- Bearing housing for the turret of a benchtop slide stainer. The turret swings an arm that carries slide racks round a ring of stations. Heights are from the drive plate's upper face, on the turret's axis.
- Drive plate: 6 mm thick, bore 50.4 mm, four M4 threads on a 62 mm circle.
- Two 6004 bearings (20 x 42 x 12 mm) carry the spindle. Its shoulder and circlip put their outer faces at +31 and -13 mm.
- Room: a flag turns at -14.2 mm, a motor passes over at +40 mm, and the belt motor stands on the plate from 50 mm off the axis.
- Load: a 0.4 kg rack hangs 233 mm out. The belt's driving pull is up to 41 N.
- The arm's two hooks, 162 and 304 mm off the axis, must meet the rack's 5 mm pins, so the bearings must be in line.
- Indoors, 10 to 40 °C. 150 a year.

The two bearings must share one axis, because an error of 0.01 mm between them grows to 0.01 x 304 / 32 = 0.095 mm at the outer hook. I therefore turn the hub in one piece from aluminium 6061 and cut both seats in one chucking. The 38 mm bore between them lets the tool reach the far seat and leaves a 2 mm shoulder behind each bearing.

- **Length:** 44 mm, with a bearing flush at each end. Their centres are 32 mm apart, so the rack loads each with 3.9 x 233 / 32 = 28 N.
- **Flange:** 74 mm across and 6 mm thick, set 13 mm above the lower end. The lower bearing thus hangs through the plate, and the top stays 9 mm under the passing motor.
- **Seats:** 41.98 mm, a light press on the 42 mm outer rings, with 0.6 mm lead-ins. The wall round them is 4 mm.
- **Body:** 50 mm, which enters the plate's bore with 0.2 mm all round.

The model, in FreeCAD:

```python
"""Hub. z = 0 is its lower end, 13 mm below the drive plate's upper face."""

import math
import FreeCAD as App
import Part
from FreeCAD import Vector

CLEAR = {2.5: 2.7, 3: 3.4, 4: 4.5, 5: 5.5, 6: 6.6}  # clearance holes


def polar(r, degrees, z=0):
    return Vector(r * math.cos(math.radians(degrees)), r * math.sin(math.radians(degrees)), z)


HUB_L, HUB_D, HUB_BORE, HUB_SPIGOT, HUB_FLANGE, HUB_SCREWS = 44, 50, 38, 13, (74, 6), [polar(31, 45 + 90 * k) for k in range(4)]
BEARING_D = 42
BEARING_W = 12
PRESS = 0.02
LEAD_IN = 0.6


def turned(*points):
    """A solid of revolution about z from its half section (r, z)."""
    outline = [Vector(x, 0, z) for x, z in points]
    face = Part.Face(Part.makePolygon(outline + outline[:1]))
    return face.revolve(Vector(0, 0, 0), Vector(0, 0, 1), 360)


r, seat, (flange, t), z = HUB_D / 2, (BEARING_D - PRESS) / 2, HUB_FLANGE, HUB_SPIGOT
body = turned(
    (seat + LEAD_IN, 0), (r, 0), (r, z), (flange / 2, z), (flange / 2, z + t), (r, z + t), (r, HUB_L),
    (seat + LEAD_IN, HUB_L), (seat, HUB_L - LEAD_IN), (seat, HUB_L - BEARING_W), (HUB_BORE / 2, HUB_L - BEARING_W),
    (HUB_BORE / 2, BEARING_W), (seat, BEARING_W), (seat, LEAD_IN),
)
holes = [Part.makeCylinder(CLEAR[4] / 2, HUB_L, p) for p in HUB_SCREWS]

result = body.cut(holes)
Part.show(result)
```
